We need the base of a very small servo, in clear blue. It shuts in the electronics and lets the cable out. Take the middle of the underside as datum, z up.

The case above starts at z = 5.1, is 19.8 × 8.2 mm and has sockets 1.3 mm wide and 1.85 deep at (±8.5, ±2.7). A 6 mm motor hangs down to 1.25 at x = 5.15. The circuit board, 10.6 × 5.9 mm, has its underside at 5.1, centred on x = −3.45, with solder joints below it; a thick board must not hold the seam open. It is notched round the sockets, with 0.8 mm radius, and round the screws, with 2.35 mm radius about (2.4, ±4.45). Two ribs of the case stop it from above at x = −2.8 to −1.6. Two screws, 16 mm under heads of 1.7 × 0.65 mm, stand at (2.4, ±3.1) and must end at z = 16.7.

The cable has three cores of 0.8 mm, 0.9 mm apart. It leaves the back wall at x = −5.2 and must not pull on its joints. With it folded down, everything has to pass a 20.1 × 8.5 mm opening. Clear walls much under 1 mm fill badly. Yearly need: 200,000.

The cable shapes this part more than anything else. It crosses a rounded sill at z = 4.5, which leaves 0.6 mm under the board for 0.8 mm cores, so the insulation is squeezed by a quarter and takes the pull. Outside, a groove 2.8 mm wide and 0.9 mm deep leads it to the base, inside the body's outline. The wall steps inward behind the groove to keep its thickness.

Injection-moulded clear polycarbonate suits a small tray at this volume. Floor and general walls are 1.05 mm so that they fill, and 0.6° of draft lets it leave the mould without slides. Beside the screw holes the plastic thins to 0.28 mm inside and 0.43 mm outside. These strips are under 1.5 mm wide, so the melt has at most 0.75 mm to run from thicker plastic on either side, but they are the first place to look for gaps and weld lines.

The rim stands back 0.2 mm round the board, so the seam closes on the case even with a thick one. Four pegs, 1.2 × 1.7 mm with chamfered ends, locate the cover. The screw heads sit 0.7 mm up in notches that open to the sides, so nothing stands out below and the tool stays simple.

CAD program (CadQuery, mm):

```python
"""Bottom cover. Origin in the middle of its underside."""

import math
import cadquery as cq

LENGTH = 19.8
WIDTH = 8.2
LOWER_SEAM = 5.1
WALL = 1.05
SEAM_STEP = 0.1  # the bottom cover stands back at both ends
CORNER, INNER_CORNER, EDGE = 0.5, 0.25, 0.15
DRAFT = 0.6
OUTPUT_X = (WIDTH - LENGTH) / 2
LOWER_PEG_D, LOWER_PEG_L, LOWER_PEG_INSET = 1.2, 1.7, 1.4
FIT = 0.02
LOOSE_FIT = 0.1  # play of the pegs, and the glue line round the motor
LEAD_IN, WIDE_LEAD_IN = 0.1, 0.3
SCREW_D = 1
SCREW_X, SCREW_SEAT, SCREW_NOTCH_W = 2.4, 0.7, 2
SCREW_Y = WIDTH / 2 - SCREW_D
SCREW_CLEAR_D = 1.05
COLUMN_D, COLUMN_REACH = 4.4, 0.85  # each screw runs in a bulge of the wall, which reaches this far past its axis
SCREW_PLACES = [(SCREW_X, -SCREW_Y), (SCREW_X, SCREW_Y)]
COLUMN_PLACES = [(SCREW_X, side * (SCREW_Y - COLUMN_REACH + COLUMN_D / 2)) for side in (-1, 1)]
AXLE_PITCH = 4.2  # between two gear axles; the gear train sets the motor's place
MESH_CENTRES = [2.925, 3.825]
MAIN_PIN_X = OUTPUT_X + AXLE_PITCH
FIRST_PIN_X = MAIN_PIN_X + MESH_CENTRES[1]
MOTOR_X = FIRST_PIN_X + MESH_CENTRES[0]
MOTOR_D = 6
POT_W = 5.8
BOARD_L = 10.6
BOARD_W = 5.9
BOARD_X = -3.45
BOARD_Z = LOWER_SEAM
BOARD_PLAY = 0.2  # between board and bottom cover, so that the thickest board lets the seam shut
BOARD_RIB_X, BOARD_RIB_W, BOARD_REST = OUTPUT_X + POT_W / 2 + LOOSE_FIT, 1.2, 0.7
CORE_D = 0.8
LEAD_SQUEEZE = 0.2
LEAD_X = -5.2
NOTCH_W = 2.8
LEAD_GROOVE, SILL_Z, SILL_R = 0.9, BOARD_Z - CORE_D + LEAD_SQUEEZE, 0.3  # folded into its groove it passes the body's cut-out
SLOPE = math.tan(math.radians(DRAFT))


def corners(inset):
    x, y = LENGTH / 2 - inset, WIDTH / 2 - inset
    return [(-x, -y), (-x, y), (x, -y), (x, y)]


def rounded(length, width, radius):
    return cq.Sketch().rect(length, width).vertices().fillet(radius)


def standing(places, d, height):
    """Drafted rounds that rise from the base, d across at their top."""
    return cq.Workplane().pushPoints(places).circle(d / 2 + SLOPE * height).extrude(height, taper=DRAFT)


def hanging(places, d, height):
    """Drafted rounds that hang from the seam, d across at their lower end."""
    return (
        cq.Workplane(origin=(0, 0, LOWER_SEAM))
        .pushPoints(places)
        .circle(d / 2 + SLOPE * height)
        .extrude(-height, taper=DRAFT)
    )


def mouth(x, y, d, size=LEAD_IN):
    """A lead-in chamfer at the seam, for a hole of diameter d that opens up."""
    return cq.Solid.makeCone(d / 2 - size, d / 2 + size, 2 * size, pnt=cq.Vector(x, y, LOWER_SEAM - 2 * size))


sill_y = WIDTH / 2 - LEAD_GROOVE
cover = (
    cq.Workplane(origin=(0, 0, LOWER_SEAM))
    .placeSketch(rounded(LENGTH - 2 * SEAM_STEP, WIDTH, CORNER))
    .extrude(-LOWER_SEAM, taper=DRAFT)
    .faces("<Z")
    .edges()
    .fillet(EDGE)
)
cavity = (
    cq.Workplane(origin=(0, 0, LOWER_SEAM))
    .placeSketch(rounded(LENGTH - 2 * (WALL + SEAM_STEP), WIDTH - 2 * WALL, INNER_CORNER))
    .extrude(WALL - LOWER_SEAM, taper=DRAFT)
    .faces("<Z")
    .edges()
    .fillet(EDGE)
)
# The rim stands back round the board
rim = (
    cq.Workplane(origin=(BOARD_X, 0, LOWER_SEAM))
    .placeSketch(rounded(BOARD_L + 2 * BOARD_PLAY, BOARD_W + 2 * BOARD_PLAY, CORNER))
    .extrude(-BOARD_PLAY, taper=DRAFT)
)
cavity = cavity.union(rim)
# Corner posts and screw columns
cavity = cavity.cut(standing(corners(LOWER_PEG_INSET), LOWER_PEG_D + 2 * FIT, LOWER_SEAM))
cavity = cavity.cut(standing(COLUMN_PLACES, COLUMN_D, LOWER_SEAM))
# The back wall steps in behind the lead's groove; this step and a ledge opposite shut the board in under the case's ribs
ledges = (
    cq.Workplane()
    .moveTo(BOARD_RIB_X + BOARD_RIB_W - LENGTH / 2, sill_y - WALL - LOOSE_FIT + WIDTH / 2)
    .rect(LENGTH, WIDTH)
    .moveTo(BOARD_RIB_X + BOARD_RIB_W / 2, -BOARD_W / 2)
    .rect(BOARD_RIB_W, 2 * BOARD_REST)
    .extrude(BOARD_Z - BOARD_PLAY, taper=DRAFT)
)
cavity = cavity.cut(ledges)
cover = cover.cut(cavity)
# Room round the motor's tail, with a lead-in
cover = cover.cut(hanging([(MOTOR_X, 0)], MOTOR_D + 2 * LOOSE_FIT, LOWER_SEAM - WALL - EDGE))
cover = cover.cut(cq.Workplane(obj=mouth(MOTOR_X, 0, MOTOR_D + 3 * LOOSE_FIT)))
# Screw holes, and open notches for the heads
cover = cover.cut(hanging(SCREW_PLACES, SCREW_CLEAR_D, LOWER_SEAM - SCREW_SEAT))
notches = (
    cq.Workplane()
    .pushPoints([(SCREW_X, side * (SCREW_Y + SCREW_NOTCH_W / 2)) for side in (-1, 1)])
    .slot2D(2 * SCREW_NOTCH_W, SCREW_NOTCH_W, 90)
    .extrude(SCREW_SEAT, taper=DRAFT)
)
cover = cover.cut(notches)
# Rounded sill that squeezes the lead's insulation by a quarter, and the groove from there down to the base
sill_h = LOWER_SEAM - SILL_Z
sill = (
    cq.Workplane(origin=(LEAD_X, sill_y, LOWER_SEAM))
    .rect(NOTCH_W + 2 * SLOPE * sill_h, 3 * WALL + 2 * SLOPE * sill_h)
    .extrude(-sill_h, taper=DRAFT)
)
groove = (
    cq.Workplane(origin=(LEAD_X, WIDTH / 2, 0))
    .rect(NOTCH_W + 2 * SLOPE * SILL_Z, 2 * LEAD_GROOVE + 2 * SLOPE * SILL_Z)
    .extrude(SILL_Z, taper=DRAFT)
)
cover = (
    cover.cut(sill)
    .cut(groove)
    .edges("|X")
    .edges(cq.selectors.NearestToPointSelector((LEAD_X, sill_y, SILL_Z)))
    .fillet(SILL_R)
)
# Locating pegs
pegs = (
    cq.Workplane(origin=(0, 0, LOWER_SEAM))
    .pushPoints(corners(LOWER_PEG_INSET))
    .circle(LOWER_PEG_D / 2)
    .extrude(LOWER_PEG_L)
)
cover = cover.union(pegs).edges(">Z").chamfer(WIDE_LEAD_IN)

result = cover
```
